- Ties a protective cage's strut to a drone's arm, directly over a motor. The cage must come off without loosening the motor.
- Datum: motor axis on the arm's top face; x along the strut.
- Strut: carbon rod, 5 across, level, its axis 8 above the face. It starts at x −8.
- Arm: 4 thick, with a round pad 25 across.
- Motor below: four M3 threads, 3.5 deep, on a 16 circle at 45° to the strut. Two opposite ones, at 135° and 315°, already hold it with button heads on 7 mm washers, 2.2 high in all. The other two are free for M3 × 20 screws.
- A cover on the arm leaves a circle 29 across.
- Load: about 100 N along the strut when the cage meets a wall.
- Needed: four per drone, 120 a year.

Two screws keep the motor on its arm, and the foot uses the other two. The cage then comes away without disturbing the motor.

It is a sintered PA12 disc, 25 across and 14 high, with a 10 mm snout that holds the strut out to x 20. The bore is 5.3 wide and 28 deep. The bond area is π × 5 × 28 = 440 mm², so 100 N makes only 0.23 MPa.

Pockets underneath fit over the two fixed heads and washers and locate the foot. The free screws seat 12.5 above the arm. With 4 mm of arm, an M3 × 20 goes 3.5 mm into the motor, its full thread and no further. These holes pass the strut's bore with 1.3 mm of wall.

In its 29 mm circle the foot has 2 mm of play all round. The fixed heads hold it until it is raised 2.5 mm, clear of their 2.2; then the strut can be drawn back from the cage and lifted out.

The model, in build123d:

```python
"""Strut foot. Stands over a motor: the heads and washers of two of its screws locate it, and the other two pass through it. The strut leaves along x."""

from itertools import permutations
from math import atan, cos, radians, sin
from build123d import *

UP = (Align.CENTER, Align.CENTER, Align.MIN)
QUARTERS = (0, 90, 180, 270)
CLEAR = {2: 2.4, 3: 3.4, 4: 4.5, 5: 5.5, 6: 6.6, 8: 9}  # clearance holes
WASHER_T = 0.5
CAGE_R = 210  # a flat wall stays 10 from the blades, and 4 when it is met at 0.8 m/s
SEAT_PLAY = 0.3
STRUT_D, STRUT_START = 5, -8  # a strut runs through its foot, past the motor's axis
PLATE_Z, PLATE_T = 24, 4
PLATE_TOP = PLATE_Z + PLATE_T
FOOT_D, FOOT_H, FOOT_SEAT, SNOUT_D, SNOUT_END = 25, 14, 12.5, 10, 20
BUTTON_POCKET = (6.2, 2.2)  # takes the head of an M3 screw
WASHER_POCKET = (7.4, 1)  # takes the ISO 7089 washer that keeps a motor's screw out of its windings
MOTOR_CIRCLE = 16
LEAD_IN = 0.3


def facing(point, way, x_dir=None):
    """A place whose z axis points the given way."""
    return Location(Plane(origin=point, z_dir=way, x_dir=x_dir))


def polar(radius, angle):
    return radius * cos(radians(angle)), radius * sin(radians(angle))


TILT = atan(0.5)
ICOSA = [Vector(0, 0, 1), *(Vector(*polar(cos(TILT), 90 + 36 * k), sin(TILT) * (-1) ** k) for k in range(10)), Vector(0, 0, -1)]
EDGES = [(a, b) for a, b in permutations(range(len(ICOSA)), 2) if ICOSA[a].dot(ICOSA[b]) > 0.4]
SPOT = {(a, b): (ICOSA[a] * 2 + ICOSA[b]).normalized() * CAGE_R for a, b in EDGES}
STRUT_Z = min(p.Z for p in SPOT.values() if p.Z > 0)
MOTOR_HOLES = [polar(MOTOR_CIRCLE / 2, 45 + a) for a in QUARTERS]

height, seat_r = STRUT_Z - PLATE_TOP, (STRUT_D + SEAT_PLAY) / 2
with BuildPart() as foot:
    Cylinder(FOOT_D / 2, FOOT_H, align=UP)
    chamfer(foot.edges().sort_by(Axis.Z)[-1], 0.4)
    with BuildSketch(Plane.YZ):
        with Locations((0, height)):
            Circle(SNOUT_D / 2)
    extrude(amount=SNOUT_END)
    with Locations(*[(x, y, FOOT_H) for x, y in MOTOR_HOLES[0::2]]):
        CounterBoreHole(CLEAR[3] / 2, BUTTON_POCKET[0] / 2, FOOT_H - FOOT_SEAT)
    with Locations(*MOTOR_HOLES[1::2]):
        Cylinder(BUTTON_POCKET[0] / 2, BUTTON_POCKET[1] + WASHER_T, align=UP, mode=Mode.SUBTRACT)
        Cylinder(WASHER_POCKET[0] / 2, WASHER_POCKET[1], align=UP, mode=Mode.SUBTRACT)
    with Locations(facing((SNOUT_END, 0, height), (1, 0, 0))):
        CounterSinkHole(seat_r, seat_r + LEAD_IN, SNOUT_END - STRUT_START, 60)

result = foot.part
```
